Design the right aileron of a small survey drone. Its datum is the hinge line, a 2 mm carbon rod held by the wing beyond both ends.

The wing's cut-out runs from y 484 to 781 off the centreline, and its front wall is 2.5 mm ahead of the hinge. At the hinge the wing is 5.6 mm thick above and below at the inner end, 5.3 mm at the outer. The trailing edge, 1 mm thick, lies 43 mm aft and 4 mm lower.

A 2 mm horn plate is glued in at y 595. Its tongue spans 4 to 11 mm aft of the hinge and reaches 6.8 mm above it; its shoulder rests 6.5 mm below.

It swings ±20°. Air at 25 m/s needs 0.10 N m, and a stalled servo gives up to 0.6 N m. Built at 20 °C, it must move freely at 60 °C. We need 100 a year.

Heat sets the length. Nylon grows about 295 × 40 × 0.00011 = 1.3 mm, while the carbon rod hardly does. The aileron therefore has 0.5 mm at its inner end and 1.5 mm at its outer.

Sintered PA12 gives a hollow 0.7 mm shell. It is printed with the hinge upright, and powder leaves at both open ends. The nose is bevelled by 32° and starts 1.9 mm ahead of the hinge. At 20° it comes 2.1 mm forward, inside the 2.5 mm available; a square nose would strike the wall.

Each end has a bearing 4 mm long, drilled to 2.05 mm after sintering, because a sintered bore is too loose for a control. A rib at y 690 steadies the rod between them with a clearance hole.

At the horn, a solid rib 4.4 mm wide runs from skin to skin and ends in a flat seat. Its 2.2 mm slot goes right through, so that the glue holds in both skins.

CAD program (CadQuery, mm):

```python
"""Right aileron. The hinge line is the z axis, which runs outboard from the drone's centreline; x runs aft and y down, toward the horn."""

import math
import cadquery as cq

SKIN = 0.7
EDGE = 1.0  # thickness of every trailing edge
FIT = 0.2  # play of printed bores and pockets
LEAD_IN = 0.4
WING = [
    (74, 305, 540, 0, 0.12, 0.04),
    (817, 317, 540, 0, 0.105, 0.03),
]
WING_Z = 198
AILERON_X, AILERON_Z, AILERON_SPAN, AILERON_HORN = 497, 202, (484, 781), 595
ROD_D = 2
NOSE_R = 1.9
END_GAP = 0.5
BEVEL = 32
FREE_GAP = 1.5  # at the outer end: nylon grows 1.3 in 295 over 40 K, carbon stays
HINGE_BORE = 2.05
BEARING_L = 4
LINK_T = 2
HORN_SEAT, HORN_FOOT, HORN_TONGUE = 6.5, (2.5, 15), (4, 11)
AILERON_TONGUE = -6.8
ALL = (-1500, 1500)


def block(x, y, z):
    """A box from its three ranges."""
    return cq.Workplane("XY").box(x[1] - x[0], y[1] - y[0], z[1] - z[0], centered=False).translate((x[0], y[0], z[0]))


def about(centre, size):
    return centre - size / 2, centre + size / 2


def spread(pair, by):
    return pair[0] - by, pair[1] + by


def bore(d, z, way, depth):
    """A hole with a lead-in at its mouth."""
    axis = cq.Vector(0, 0, way)
    hole = cq.Solid.makeCylinder(d / 2, depth, cq.Vector(0, 0, z), axis)
    lead = cq.Solid.makeCone(d / 2 + LEAD_IN + 0.1, d / 2, LEAD_IN + 0.1, cq.Vector(0, 0, z - 0.1 * way), axis)
    return cq.Workplane(obj=hole).union(cq.Workplane(obj=lead))


def half_thickness(row, u):
    """NACA four-digit thickness at the part u of the chord, opened to a printable trailing edge."""
    return 5 * row[4] * (row[2] - row[1]) * (0.2969 * u**0.5 - 0.126 * u - 0.3516 * u**2 + 0.2843 * u**3 - 0.1036 * u**4) + EDGE / 2 * u


def flap_end(at):
    """Half thickness at the hinge and chord behind it."""
    t = (at - WING[0][0]) / (WING[1][0] - WING[0][0])
    row = [a + (b - a) * t for a, b in zip(*WING)]
    return half_thickness(row, (AILERON_X - row[1]) / (row[2] - row[1])), row[2] - AILERON_X


def flap_section(at, depth=0):
    """A control surface's section about its hinge: a bevelled nose, then straight flanks."""
    half, chord = flap_end(at)
    droop = AILERON_Z - WING_Z
    shoulder = -NOSE_R + (half - 1) * math.tan(math.radians(BEVEL))
    corners = [
        cq.Vector(x, y, at)
        for x, y in (
            (-NOSE_R, -1),
            (shoulder, -half),
            (chord, droop - EDGE / 2),
            (chord, droop + EDGE / 2),
            (shoulder, half),
            (-NOSE_R, 1),
        )
    ]
    ways = [(b - a).normalized() for a, b in zip(corners, corners[1:] + corners[:1])]
    tail = (2 * depth + 0.8 - EDGE) * chord / (2 * half - EDGE) if depth else 0
    inset = [depth, depth, tail, depth, depth, depth]
    points = [
        p + (ways[k] * inset[k - 1] - ways[k - 1] * inset[k]) * (1 / ways[k - 1].cross(ways[k]).z)
        for k, p in enumerate(corners)
    ]
    return cq.Wire.makePolygon(points, close=True)


def flap_loft(depth=0):
    return cq.Workplane(obj=cq.Solid.makeLoft([flap_section(at, depth) for at in AILERON_ENDS], True))


AILERON_ENDS = (AILERON_SPAN[0] + END_GAP, AILERON_SPAN[1] - FREE_GAP)
first, last = AILERON_ENDS

# from, to, reach aft
ribs = [
    (*about(690, 8), 3),
    (first - 1, first + BEARING_L, 3),
    (last - BEARING_L, last + 1, 3),
    (*about(AILERON_HORN, LINK_T + 2.4), HORN_FOOT[1]),
]
room = flap_loft(SKIN)
for a, b, reach in ribs:
    room = room.cut(block((-5, reach), ALL, (a, b)))

rod = (
    cq.Workplane("XY", origin=(0, 0, first + BEARING_L + 2))
    .circle((ROD_D + FIT) / 2)
    .extrude(last - first - 2 * BEARING_L - 4)
)

result = (
    flap_loft()
    .cut(room)
    .cut(bore(HINGE_BORE, first, 1, BEARING_L + 1))
    .cut(bore(HINGE_BORE, last, -1, BEARING_L + 1))
    .cut(rod)
    .union(block(HORN_FOOT, (1, HORN_SEAT), about(AILERON_HORN, LINK_T + 2.4)))
    .cut(block(spread(HORN_TONGUE, FIT / 2), (AILERON_TONGUE - 0.1, HORN_SEAT), about(AILERON_HORN, LINK_T + FIT)))
)
```
